The core asked for here carries the three-phase, four-pole winding of a router spindle's induction motor, which gives 3.2 Nm up to 12,000 rpm, or about 400 Hz. It surrounds a rotor core 48 mm in diameter and 80 mm long, level with it at both ends, and is gripped by an aluminium cooling tube of 86 mm bore, which has an 84 mm shoulder at the core's lower end and warms by 50 K together with it. The winding has 96 turns a phase for 8.4 A at 6 A/mm², in slots lined with 0.18 mm paper, the flux density in the air gap peaks at 0.7 T, and 300 motors are built a year.

Twenty-four slots give each phase two per pole. Each slot then holds 96 × 2 × 3 / 24 = 24 conductors, or 24 × 8.4 / 6 = 34 mm² of copper in 67 mm², which leaves half for enamel, liner and the gaps between wires. The 1.8 mm mouths let wire of 1.4 mm², 1.34 mm thick, through.

The iron is sized by flux. Parallel teeth of 2.8 mm carry 0.7 × π × 48.6 / 24 / 2.8 = 1.6 T, and the 5.6 mm behind the slots 0.7 × 48.6 / 4 / 5.6 = 1.5 T. The 48.6 mm bore leaves a 0.3 mm air gap.

At 400 Hz eddy currents matter, and their loss grows with the square of sheet thickness: 0.35 mm sheets would lose three times as much as these of 0.2 mm. That makes 400 sheets, so they are stamped and interlocked, with the rotor's discs taken from their middles. The outside is ground to 86.12 mm, 0.12 mm over the tube's bore, of which warming frees only 0.05 mm.

CAD program (CadQuery, mm):

```python
"""Stator core."""

from math import cos, radians, tan
import cadquery as cq

CORE_L = 80
STATOR_D = 86
ROTOR_D = 48
AIR_GAP = 0.3
STATOR_BORE = ROTOR_D + 2 * AIR_GAP
SLOTS, TOOTH_W, SLOT_IN, SLOT_OUT, SLOT_MOUTH, SLOT_R = 24, 2.8, 25, 37.5, 1.8, 1
STATOR_SHRINK = 0.12


def gap_corners(count, tooth, start, end):
    """The gap between two of `count` parallel-sided teeth or fins, from the radius `start` to `end`."""
    lean = radians(180 / count)
    flank = [(x, x * tan(lean) - tooth / 2 / cos(lean)) for x in (start, end)]
    return [(x, -y) for x, y in flank] + flank[::-1]


def slot_corners(start):
    """A stator slot from the radius `start` outward."""
    return gap_corners(SLOTS, TOOTH_W, start, SLOT_OUT)


def slot(start):
    return (
        cq.Workplane("XY")
        .polyline(slot_corners(start))
        .close()
        .extrude(CORE_L)
        .edges("|Z")
        .edges(">X")
        .fillet(SLOT_R)
    )


stock = 0

mouth = (
    cq.Workplane("XY")
    .center(SLOT_IN, 0)
    .rect(2 * SLOT_MOUTH, SLOT_MOUTH)
    .extrude(CORE_L)
)
room = slot(SLOT_IN).union(mouth).val()

core = (
    cq.Workplane("XY")
    .circle((STATOR_D + STATOR_SHRINK) / 2 + stock)
    .circle(STATOR_BORE / 2)
    .extrude(CORE_L)
    .polarArray(0, 0, 360, SLOTS)
    .cutEach(lambda loc: room.moved(loc))
)

result = core
```
